A battery's height varies, and this cushion keeps it clamped between its seat and a rigid metal plate. It is fixed in a shallow well in the plate's underside, 262 x 32 mm with 7 mm corner radii and 2 mm deep. From the well's floor down to the flat plastic lid is 3.6 mm, but batteries vary by 1.6 mm either way, so the gap runs from 2.0 to 5.2 mm. The lid covers the whole well. A nominal battery should be held down with roughly 500 to 1,000 N, and the lowest must still not rattle. The plate comes off at each battery change and the cushion must stay on it. It lives in cars and boats, in damp and engine heat. We need 300 a year.

The widest gap is 5.2 mm, so the cushion has to be thicker than that when free and still fit into 2.0 mm. A 6 mm closed-cell sponge does both: it is squeezed 0.8 mm by the lowest battery, 2.4 mm by a nominal one and 4.0 mm by the tallest.

I choose firm EPDM foam, ASTM D1056 grade 2A3, which stands damp and warmth. It gives 62 to 90 kPa at a quarter squeezed. Over 260 x 30 mm that is 480 to 700 N. The nominal squeeze is 40%, 1.6 times as much, which in proportion gives 770 to 1,120 N, and sponge stiffens as it is squeezed. So the firm end of the grade goes past the 1,000 N asked; a roll that does so must give way to the next softer grade, 2A2. The force on a nominal battery and at both ends of the range needs a test.

The outline leaves 1 mm all round in the well for the foam to bulge. Corners of 6 mm radius suit a steel-rule die, which cuts the piece in one stroke from self-adhesive roll with the liner on. The adhesive keeps it on the plate.

The part in FreeCAD (millimetres):

```python
"""Pad."""

import FreeCAD as App
import Part
from FreeCAD import Vector

PAD_L, PAD_W, PAD_R, PAD_T = 260, 30, 6, 6

pad = Part.makeBox(PAD_L, PAD_W, PAD_T, Vector(-PAD_L / 2, -PAD_W / 2, 0))
corners = [e for e in pad.Edges if e.BoundBox.ZLength > PAD_T / 2]
pad = pad.makeFillet(PAD_R, corners)

result = pad
Part.show(result)
```
